Close the space around the brake, encoders and drive board of a slim robot joint, and carry its base cover. The motor housing above has a barrel 67.88 mm in diameter under an 80 mm shoulder, with three M2 threads pointing outward, 4 mm below that shoulder and 120° apart. The base cover's 80 mm rim sits 48 mm below the shoulder; it has a 69.88 mm spigot 3.1 mm high and four M2 screws on a 74 mm circle that reach 3.3 mm past its rim, one of them directly below one of the housing's three threads. The part goes on from below, over a plate of 67.8 mm and a board of 67 mm, and comes off for service. It lies flush with both 80 mm rims and no screw head may stand out. Joint torque doesn't pass through it, only handling loads, indoors. We need 1,500 a year.

This is a cover that must locate two neighbours and otherwise weigh little. It is turned from 6061 tube and black anodised.

The top collar has a 68 mm bore, 8 mm long, which slides on the barrel with 0.06 mm a side and still passes the 67.8 mm plate. At 6 mm thick it takes counterbores 3 mm deep for the radial M2 screws: the 2 mm heads end 1 mm below the surface and 3 mm of metal stays under them.

The bottom rim has a 70 mm bore for the cover's spigot. It is 5 mm thick and 7 mm high, enough for four M2 threads 4.2 mm deep with room for the tap to run out.

Between them nothing is fastened, so the wall is bored out to 2 mm. Against a 70 mm bore this removes π x (38² - 35²) x 33 = 22,700 mm³, or 61 g.

The model, in CadQuery:

```python
"""Sleeve, drawn upright. z = 0 is the underside of the base cover, 5 mm below the sleeve's foot; the motor housing's shoulder is at z = 53."""

import math
import cadquery as cq


def polar(r, angle):
    return r * math.cos(math.radians(angle)), r * math.sin(math.radians(angle))


def spaced(count, first=0):
    return [first + k * 360 / count for k in range(count)]


def circle_of(r, angles):
    return [polar(r, a) for a in angles]


PITCH = {2: 0.4, 3: 0.5, 4: 0.7}
CLEAR = {2: 2.4, 3: 3.4, 4: 4.5}
SINK = {2: (4.3, 2.3), 3: (6, 3.2)}
TAP_RUN_OUT = 2.5  # pitches drilled past a blind thread
BODY_R = 40
BASE_TOP = 5
SLEEVE_TOP = 53
RADIAL_Z, RADIAL_ANGLES, RADIAL_SEAT = 49, spaced(3, 45), 37
BARREL_R = 34
RIM_R, RIM_TOP, SLEEVE_BORE_R, COLLAR_FOOT = 35, 12, 38, 45  # inside of the sleeve
SLEEVE = [
    (RIM_R, BASE_TOP, 0.4), (BODY_R, BASE_TOP, 0.3), (BODY_R, SLEEVE_TOP, 0.6), (BARREL_R, SLEEVE_TOP, 0.4), (BARREL_R, COLLAR_FOOT),
    (SLEEVE_BORE_R, COLLAR_FOOT), (SLEEVE_BORE_R, RIM_TOP), (RIM_R, RIM_TOP)]
BASE_SCREWS = circle_of(37, spaced(4, 45))
BASE_SCREW_D, BASE_SCREW_DEPTH = 2, 4.2


def corners(outline):
    """The outline's points, with each chamfer laid in."""
    points = []
    for k, (r, z, *chamfer_size) in enumerate(outline):
        if not chamfer_size:
            points.append((r, z))
            continue
        for r1, z1, *_ in (outline[k - 1], outline[(k + 1) % len(outline)]):
            share = chamfer_size[0] / math.hypot(r1 - r, z1 - z)
            points.append((r + (r1 - r) * share, z + (z1 - z) * share))
    return points


def radial_planes(r, z=RADIAL_Z, angles=RADIAL_ANGLES):
    return [cq.Plane(origin=(*polar(r, a), z), xDir=(0, 0, 1), normal=(*polar(1, a), 0)) for a in angles]


part = cq.Workplane("XZ").polyline(corners(SLEEVE)).close().revolve(360, (0, 0, 0), (0, 1, 0))

# tapped holes for the base screws, with the tap drill running on past the thread
part = (
    part.copyWorkplane(cq.Workplane("XY", origin=(0, 0, BASE_TOP)))
    .pushPoints(BASE_SCREWS)
    .circle(BASE_SCREW_D / 2)
    .cutBlind(BASE_SCREW_DEPTH)
    .pushPoints(BASE_SCREWS)
    .circle((BASE_SCREW_D - PITCH[BASE_SCREW_D]) / 2)
    .cutBlind(BASE_SCREW_DEPTH + TAP_RUN_OUT * PITCH[BASE_SCREW_D])
)

# counterbored radial screw holes
for plane in radial_planes(BODY_R):
    part = (
        part.copyWorkplane(cq.Workplane(plane))
        .pushPoints([(0, 0)])
        .cboreHole(CLEAR[2], SINK[2][0], BODY_R - RADIAL_SEAT, BODY_R - BARREL_R + 0.5)
    )

result = part
```
